- One piece, used as floor and, turned over, as ceiling of a robot's battery bay. It also ties the trunk's two side plates together. Datum: the face the packs slide on, z = 0; x from the middle, y rearward.
- Side plates: inner faces at x = ±86. In each, M4 screws at y = ±22 and 4 mm dowels at y = ±10, all at z = -3.25. The dowels reach 8 mm in.
- Two packs side by side, centred at x = ±43: 82 mm wide, 2.6 kg each, pushed in from behind and guided sideways.
- Each pack has a sprung catch on top, 24 mm wide and 2.6 mm high. It must hook at y = 58.
- Room: a bulkhead at y = -47, a body shell at y = 84, cables below z = -8.
- Load: twice the packs' weight when a gantry catches a fall.
- 100 a year.

Twice two packs is 102 N, little for a plate. The side threads and the guides decide the thickness, so it is 8 mm of 6061-T6, milled: 172 mm wide and 122 mm deep.

Two tracks, 82.4 mm wide and 1.5 mm deep, run the full depth. The ridges left between and beside them steer the packs. That leaves 6.5 mm under each track, and the side holes sit in the middle of it.

Each track has a window of 64 × 93 mm. Its rear edge, at y = 58, is what the catch hooks behind; the rest of the opening saves weight. Outside each window 15 mm of plate remains, because the M4 holes in the edge go 12 mm deep.

The edges are tapped in a jig. The dowel holes are 9 mm deep and reamed together with the side plates, so the box goes back together square. The outline is symmetrical left to right, so the same piece works upside down.

The part in build123d (millimetres):

```python
"""Battery deck. Here z = 0 is the middle of the plate; the face the packs slide on lies at z = 2.5."""

import math
from build123d import *

DOWEL = (4, 12)
DOWEL_OUT = 4
FRAME_IN = 86
FRAME_DEEP = 47
PLATE = 8
DECK_BACK = 75
DECK_GUIDE = 1.5
DECK_WINDOW = 58
FRAME_SCREW_Y = 22
EDGE_TAP = 12
FRAME_DOWEL_Y = 10
PACK_WIDE = 82
PACK_X = 43


def outline(corners):
    """A face through corners (u, v); a third number rounds the corner, or chamfers it if it is negative."""
    points, ends, edges = [Vector(c[0], c[1]) for c in corners], [], []
    for k, corner in enumerate(corners):
        p, size = points[k], corner[2] if len(corner) > 2 else 0
        a, b = (points[k - 1] - p).normalized(), (points[(k + 1) % len(points)] - p).normalized()
        half = math.radians(a.get_angle(b)) / 2
        back = size / math.tan(half) if size > 0 else -size
        ends.append((p + a * back, p + b * back))
        if size > 0:
            edges.append(Edge.make_three_point_arc(ends[-1][0], p + (a + b).normalized() * size * (1 / math.sin(half) - 1), ends[-1][1]))
        elif size < 0:
            edges.append(Edge.make_line(*ends[-1]))
    edges += [Edge.make_line(ends[k - 1][1], ends[k][0]) for k in range(len(ends)) if (ends[k - 1][1] - ends[k][0]).length > 1e-6]
    face = Face(Wire(edges))
    return face if face.normal_at().Z > 0 else -face


def slab(sketch, low, high, plane=Plane.XY, mode=Mode.ADD):
    """Extrudes a sketch, or a list of corners, from low to high above the plane."""
    sketch = outline(sketch) if isinstance(sketch, list) else sketch
    extrude(plane.offset(low) * sketch, high - low, dir=plane.z_dir, mode=mode)


def posts(places, diameter, low, high, plane=Plane.XY, mode=Mode.ADD):
    """Round bosses at places (u, v), from low to high above the plane."""
    with BuildSketch() as rounds:
        with Locations(*places):
            Circle(diameter / 2)
    slab(rounds.sketch, min(low, high), max(low, high), plane, mode)


def drill(places, diameter, low, high, plane=Plane.XY):
    posts(places, diameter, low, high, plane, Mode.SUBTRACT)


def oblong(u0, u1, v0, v1, radius=0):
    return [(u0, v0, radius), (u1, v0, radius), (u1, v1, radius), (u0, v1, radius)]


def both(corners):
    """Completes an outline that is symmetric about u = 0."""
    return corners + [(-c[0], *c[1:]) for c in corners[::-1] if c[0]]


SIDE = Plane.YZ
FAR = 250
DOWEL_IN = DOWEL[1] - DOWEL_OUT + 1  # the depth of their holes in the plates' edges


def left_and_right(places):
    return [(s * x, z) for x, z in places for s in (1, -1)]


DECK_SCREWS, DECK_DOWELS = (left_and_right([(y, -DECK_GUIDE / 2)]) for y in (FRAME_SCREW_Y, FRAME_DOWEL_Y))

with BuildPart() as part:
    slab(both([(FRAME_IN, -FRAME_DEEP), (FRAME_IN, DECK_BACK)]), -PLATE / 2, PLATE / 2)
    for s in (1, -1):
        x = s * PACK_X
        slab(oblong(x - PACK_WIDE / 2 - 0.2, x + PACK_WIDE / 2 + 0.2, -FAR, FAR), PLATE / 2 - DECK_GUIDE, PLATE, mode=Mode.SUBTRACT)  # guide for a pack
        slab(oblong(x - s * 36, x + s * 28, 12 - FRAME_DEEP, DECK_WINDOW, 8), -PLATE, PLATE, mode=Mode.SUBTRACT)  # its latch catches in this window
        drill(DECK_SCREWS, 4, s * FRAME_IN, s * (FRAME_IN - EDGE_TAP), SIDE)
        drill(DECK_DOWELS, DOWEL[0], s * FRAME_IN, s * (FRAME_IN - DOWEL_IN), SIDE)

result = part.part
```
